Needed: the piece that takes torque off a micro servo and hands it to a loose coupling slider. Datum: the top of the servo's spline, on its axis.

- Spline: 20 teeth, 4 mm over the tips and 3.5 mm at the roots, standing 2.8 mm above the servo's fixed boss. M2 thread in its end, 4.5 mm deep.
- Slider: 6 mm long, 2.98 mm wide, 3.3 mm high. Its underside lies 1.7 mm above the datum, and it needs at least 2 mm of guided depth.
- Fixed parts around: a wall 6.3 mm from the axis up to 1 mm above the datum, then a 10 mm bore, and a face at 4.5 mm.
- Torque 0.2 N·m at stall.
- Tightening the hub must not load the servo's gears.
- 1,000 a year.

Brass C360 turns, slots and broaches easily, and the load is small: at stall each end of the slider presses with about 200 ÷ (2 x 2.3) = 43 N. The hub is turned from bar, then slotted, drilled and broached.

The splined socket is 2.5 mm deep, so the hub seats on the spline's top and stays 0.3 mm clear of the boss. An undercut at the socket's floor lets the broach run out; without it, chips and tooth ends would hold the hub off its seat.

Above the socket a 1.4 mm web is countersunk for an M2 screw. The screw's head ends 0.3 mm below the floor of the slider's slot. The slot is 3 mm wide and 2.4 mm deep, and the hub's top stays 0.4 mm under the fixed face.

A flange 12 mm across and 1 mm thick carries two 2 mm holes. A pin spanner in them holds the hub while the screw is tightened, which spares the gears.

CAD program (CadQuery, mm):

```python
"""Hub. Brass coupling: servo spline below, a slot for the slider above.

z = 0 is the flange's underside, 2.5 below the top of the servo's spline. Only SPLINE_TOP and HUB_Z count from the servo's underside.
"""

from math import cos, radians, sin
import cadquery as cq

M2_CLEAR = 2.2
EDGE = 0.2                          # broken edges
LEAD_IN = 0.3
SPLINE_D, SPLINE_ROOT, SPLINE_TEETH, SPLINE_TOP = 4, 3.5, 20, 31.5      # micro servo spline, 20 teeth
SPLINE_PLAY = 0.02
HUB_SLOT, HUB_SLOT_DEPTH = 3, 2.4
FLANGE_D, FLANGE_T, HUB_Z = 12, 1, 29
SPANNER_D, SPANNER_R, SPANNER_ANGLE = 2, 4.3, 68
HUB_D, HUB_H, HUB_BORE, HUB_WEB = 6.4, 6.6, 4.6, 1.4
SOCKET_DEPTH = SPLINE_TOP - HUB_Z
UNDERCUT_D, UNDERCUT_W = 4.2, 0.6   # the broach runs out and sheds its chips here, so the spline seats on the socket's floor
HUB_SINK_D = 4.5                    # ISO 10642 M2
HUB_SEAT = SOCKET_DEPTH + HUB_WEB
SPANNER_HOLES = [(j * SPANNER_R * cos(radians(SPANNER_ANGLE)), j * SPANNER_R * sin(radians(SPANNER_ANGLE))) for j in (1, -1)]


def turned(profile):
    """A body of revolution about z from (radius, z) corners."""
    return cq.Workplane("XZ").polyline(profile).close().revolve(360, (0, 0), (0, 1))


def countersink(d, mouth):
    """What a 90 degree chamfer takes from the mouth of a hole at z = 0."""
    return turned([(0, 0), (mouth / 2, 0), (d / 2, (d - mouth) / 2), (0, (d - mouth) / 2)])


def spline_outline(grow=0.0):
    """Corners of the servo spline's teeth."""
    pitch = 360 / SPLINE_TEETH
    tooth = [(SPLINE_ROOT, -0.4), (SPLINE_D, -0.1), (SPLINE_D, 0.1), (SPLINE_ROOT, 0.4)]
    return [((d + grow) / 2 * cos(radians((k + part) * pitch)), (d + grow) / 2 * sin(radians((k + part) * pitch)))
            for k in range(SPLINE_TEETH) for d, part in tooth]


hub = (
    cq.Workplane("XY").circle(FLANGE_D / 2).extrude(FLANGE_T)
    .union(cq.Workplane("XY").circle(HUB_D / 2).extrude(HUB_H))
    .faces(">Z").edges().chamfer(EDGE)
)
seat = cq.Workplane("XY", origin=(0, 0, HUB_SEAT))
hub = (
    hub.cut(seat.circle(HUB_BORE / 2).extrude(HUB_H))
    .copyWorkplane(seat)
    .pushPoints([(0, 0)])
    .cskHole(M2_CLEAR, HUB_SINK_D, 90)
)

teeth = cq.Workplane("XY").polyline(spline_outline(SPLINE_PLAY)).close().extrude(SOCKET_DEPTH)
undercut = cq.Workplane("XY", origin=(0, 0, SOCKET_DEPTH)).circle(UNDERCUT_D / 2).extrude(-UNDERCUT_W)
lead_in = countersink(SPLINE_ROOT, SPLINE_ROOT + 2 * LEAD_IN).rotate((0, 0, 0), (1, 0, 0), 180)
hub = hub.cut(teeth).cut(undercut).cut(lead_in)

slot = cq.Workplane("YZ", origin=(0, 0, HUB_H))
hub = (
    hub.cut(slot.rect(HUB_SLOT, 2 * HUB_SLOT_DEPTH).extrude(HUB_D, both=True))
    .cut(slot.polygon(4, HUB_SLOT + 2 * LEAD_IN).extrude(HUB_D, both=True))
)

hub = (
    hub.copyWorkplane(cq.Workplane("XY", origin=(0, 0, FLANGE_T)))
    .pushPoints(SPANNER_HOLES)
    .hole(SPANNER_D)
)

result = hub
```
